All supplies of a welding robot but wire and welding current enter through this panel, which closes the cable box at the back of its base against dust and spray. The box has a 214 × 148 mm opening in a face 260 mm wide, with a flat gasket and eight M5 threads round it: at the corners and mid-sides of a 232 × 166 mm rectangle centred on the opening. The panel holds two 46-pole sockets (body 112 × 34 mm, flange 140 × 43, standing 28 mm proud of their seat, M4 screws on 130 × 32, locking levers 57 mm across), an M16 × 1.5 gas coupling with a 38 mm flange and an M6 earth stud, and behind it a small circuit board on M3 standoffs at 62 × 22 mm; 300 a year.

The rim must press a gasket evenly, while the middle only carries fittings. So the panel is 20 mm aluminium plate, 250 × 184 mm, with a pocket 14 mm deep that leaves a 6 mm floor. Sunk in it, the sockets stand out 14 mm instead of 28, and the rim guards their flanges.

The sockets lie one above the other at 76 mm. Their levers are 57 mm across, which leaves 19 mm between them for fingers. Gas coupling and earth stud fit beside them, and the board sits behind the same end.

Every thread goes through the floor, including those for the board's standoffs at the back. The whole panel can then be milled, drilled and tapped from the front in one set-up. These holes open to the spray, so whatever is screwed into them gets thread sealant. The eight M5 heads sit in 6 mm deep counterbores. A powder coat protects the plate. All threads are masked for it, and so is a ring of 16 mm diameter round the earth stud on both faces: on paint the stud would not earth the panel.

The model, in build123d:

```python
"""Connector panel. Its back lies on z = 0 and z points out of the box; once it is mounted, y points down."""

from typing import NamedTuple
from build123d import *

UP = (0, 0, 1)
DOWN = (0, 0, -1)
FRONT = (1, 0, 0)
FAR = (0, 1, 0)
BELOW = (Align.CENTER, Align.CENTER, Align.MAX)


def on(way, x=0, y=0, z=0):
    """A place whose own z axis points along way, out of a face."""
    return Location(Plane((x, y, z), x_dir=FAR if way[0] else FRONT, z_dir=way))


def spots(at, points):
    return [at * Pos(u, v) for u, v in points]


def corners(at, length, width):
    return spots(at, [(u * length / 2, v * width / 2) for u in (-1, 1) for v in (-1, 1)])


def flipped(places, depth):
    """The same holes, seen from the face that lies depth behind."""
    return [at * Pos(0, 0, -depth) * Rot(180, 0, 0) for at in places]


class Holes(NamedTuple):
    at: list
    d: float
    depth: float
    kind: str = "drill"  # drill, tap, ream, spotface, bore, or seat: a bore that fits, with a lead-in
    pitch: float = 0  # of a fine thread


LEAD_IN = 0.5
CLEAR = {3: 3.4, 4: 4.5, 5: 5.5, 6: 6.6, 8: 9, 10: 11, 12: 13.5}
PANEL_T = 20
PANEL_W = 250
PANEL_H = 184
PANEL_RECESS = 14
SOCKET_SCREWS = (130, 32)
SOCKET_PITCH = 76
BOARD_SCREWS = (62, 22)
PANEL_SCREWS = [(u * (PANEL_W / 2 - 9), v * (PANEL_H / 2 - 9)) for u in (-1, 0, 1) for v in (-1, 0, 1) if u or v]
PANEL_FLOOR = on(UP, z=PANEL_T - PANEL_RECESS)
SOCKETS = spots(PANEL_FLOOR, [(-24, SOCKET_PITCH / 2), (-24, -SOCKET_PITCH / 2)])  # power below, signals above
GAS_INLET, EARTH_STUD = spots(PANEL_FLOOR, [(78, 48), (78, 16)])
BOARD_SEAT = on(DOWN, 72, -30, 0) * Rot(0, 0, 90)
PANEL_HOLES = {
    "screw heads": Holes(spots(on(UP, z=PANEL_T), PANEL_SCREWS), 10, 6, "spotface"),
    "screw holes": Holes(spots(on(UP, z=PANEL_T), PANEL_SCREWS), CLEAR[5], PANEL_T),
    "socket screws": Holes([at for socket in SOCKETS for at in corners(socket, *SOCKET_SCREWS)], 4, PANEL_T - PANEL_RECESS, "tap"),
    "gas inlet": Holes([GAS_INLET], 16, PANEL_T - PANEL_RECESS, "tap", 1.5),
    "earth stud": Holes([EARTH_STUD], 6, PANEL_T - PANEL_RECESS, "tap"),
    "board standoffs": Holes(flipped(corners(BOARD_SEAT, *BOARD_SCREWS), PANEL_T - PANEL_RECESS), 3, PANEL_T - PANEL_RECESS, "tap"),
}
PANEL_POCKET, SOCKET_WINDOW = (206, 146, 9), (113, 35, 5)


def rounded(length, width, radius):
    with BuildSketch() as shape:
        RectangleRounded(length, width, radius)
    return shape.sketch


def prism(at, shape, height, taper=0, mode=Mode.ADD):
    extrude(Plane(at) * shape, amount=height, taper=taper, mode=mode)


def machine(holes):
    for hole in holes.values():
        with Locations(*hole.at):
            Cylinder(hole.d / 2, hole.depth, align=BELOW, mode=Mode.SUBTRACT)
            if hole.kind == "seat":
                Cone(hole.d / 2, hole.d / 2 + LEAD_IN, LEAD_IN, align=BELOW, mode=Mode.SUBTRACT)


with BuildPart() as panel:
    prism(on(UP), rounded(PANEL_W, PANEL_H, 8), PANEL_T)
    prism(PANEL_FLOOR, rounded(*PANEL_POCKET), PANEL_RECESS, mode=Mode.SUBTRACT)  # the sockets lie sunk
    for at in SOCKETS:
        prism(at, rounded(*SOCKET_WINDOW), -PANEL_T, mode=Mode.SUBTRACT)
    machine(PANEL_HOLES)

result = panel.part
```
